Please design the moving deck of a six-axis motion platform, 50 a year. It carries 300 kg, and every kilogram it weighs comes out of the legs' thrust.

Take the deck's centre as datum. On top, payload frames bolt down with twelve M8 screws on a circle of 350 mm or of 600 mm, first screw at 0 degrees. Underneath sit six joint blocks, in pairs at 60, 180 and 300 degrees. Their centre lines run parallel to that radius, 60 mm to either side. Each foot is 94 mm wide and reaches from 302 to 377 mm along the radius. Its M6 screws lie 36 mm either side of its line, at 313.5, 339.5 and 365.5 mm, and enter the deck by 10 mm. Two 6 mm dowels, pressed into the deck, lie on the line at 314 and 365 mm.

A leg can push or pull with 6,360 N, 52 mm inside its foot. The top face must stay closed above the M6 screws.

Low mass and many accurate holes point to aluminium plate, milled on a router's vacuum table. At 800 × 15 mm it weighs 20 kg; steel would weigh 59 kg.

The feet's outer corners lie √(377² + 107²) = 392 mm from the centre, so a diameter of 800 mm leaves 8 mm beyond them.

The joint screws set the thickness. They need 10 mm of thread, so the holes are tapped 11.5 mm deep and made 13 mm deep with a flat floor, which leaves 2 mm closed above. A 118° drill taken to that depth at its full 5 mm would reach 1.5 mm further with its point and leave only 0.5 mm; so the point stops at 13 mm, and a 5 mm end mill squares the floor. A leg's peak pull tips its foot about the outer edge, 127 mm away, and loads each inner screw with about 6,360 × 127 × 63.5 / 11,140 = 4.6 kN.

The 24 payload threads go right through. The dowel holes are blind, 8 mm deep and reamed for a press fit. All joint holes are made from below in one set-up, so their pattern does not depend on turning the plate over. Both rims have a 1 mm chamfer.

CAD program (FreeCAD, mm):

```python
"""Top plate."""

import math
import FreeCAD as App
import Part
from FreeCAD import Vector

CORNERS = (0, 120, 240)
UP_R, UP_S = 250, 60  # pivots
EDGE = 0.5  # lead-in chamfer
PITCH = {3: 0.5, 4: 0.7, 5: 0.8, 6: 1, 8: 1.25, 10: 1.5}
TOP_D, TOP_T, TOP_EDGE = 800, 15, 1
PAYLOAD_M, PAYLOAD_CIRCLES, PAYLOAD_N = 8, (350, 600), 12
TOP_TAP, TOP_DRILL = 11.5, 13  # blind holes underneath
UP_GAP = 52  # pivot to the block's face
BLOCK_L = 75
BLOCK_M = 6
BLOCK_SCREW_X = 36
BLOCK_SCREW_PITCH = 26
DOWEL_D = 6
DOWEL_Z = 12
DOWEL_DEEP = 8
DOWEL_PRESS = 0.02
UP = Vector(0, 0, 1)


def at(angle, r, s, z=0):
    return App.Rotation(UP, angle).multVec(Vector(r, s, z))


def ring(pcd, n, start=0):
    return [at(start + 360 * k / n, pcd / 2, 0) for k in range(n)]


LEGS = [(a, side) for a in CORNERS for side in (-1, 1)]
BLOCK_SCREWS = [(side * BLOCK_SCREW_X, BLOCK_L / 2 + k * BLOCK_SCREW_PITCH) for side in (-1, 1) for k in (-1, 0, 1)]
BLOCK_DOWELS = [(0, DOWEL_Z), (0, BLOCK_L - DOWEL_Z)]
PAYLOAD_SPOTS = [p for d in PAYLOAD_CIRCLES for p in ring(d, PAYLOAD_N)]


def on_feet(places):
    """Places on the feet of the upper blocks."""
    return [at(a + 60 * side, UP_R + UP_GAP + z, -side * UP_S - x) for a, side in LEGS for x, z in places]


def dowel_hole():
    """A blind reamed hole with its lead-in."""
    r = (DOWEL_D - DOWEL_PRESS) / 2
    profile = Part.makePolygon([
        Vector(0, 0, 0),
        Vector(r + EDGE, 0, 0),
        Vector(r, 0, EDGE),
        Vector(r, 0, DOWEL_DEEP),
        Vector(0, 0, DOWEL_DEEP + r * math.tan(math.radians(20))),
        Vector(0, 0, 0),
    ])
    return Part.Face(profile).revolve(Vector(0, 0, 0), UP, 360)


plate = Part.makeCylinder(TOP_D / 2, TOP_T)
plate = plate.makeChamfer(TOP_EDGE, [e for e in plate.Edges if isinstance(e.Curve, Part.Circle)])

plate = plate.cut([Part.makeCylinder(PAYLOAD_M / 2, TOP_T + 2, p - UP) for p in PAYLOAD_SPOTS])

screws = on_feet(BLOCK_SCREWS)
plate = plate.cut([Part.makeCylinder(BLOCK_M / 2, TOP_TAP, p) for p in screws])
plate = plate.cut([Part.makeCylinder((BLOCK_M - PITCH[BLOCK_M]) / 2, TOP_DRILL, p) for p in screws])

dowel = dowel_hole()
plate = plate.cut([dowel.translated(p) for p in on_feet(BLOCK_DOWELS)])

result = plate
Part.show(result)
```
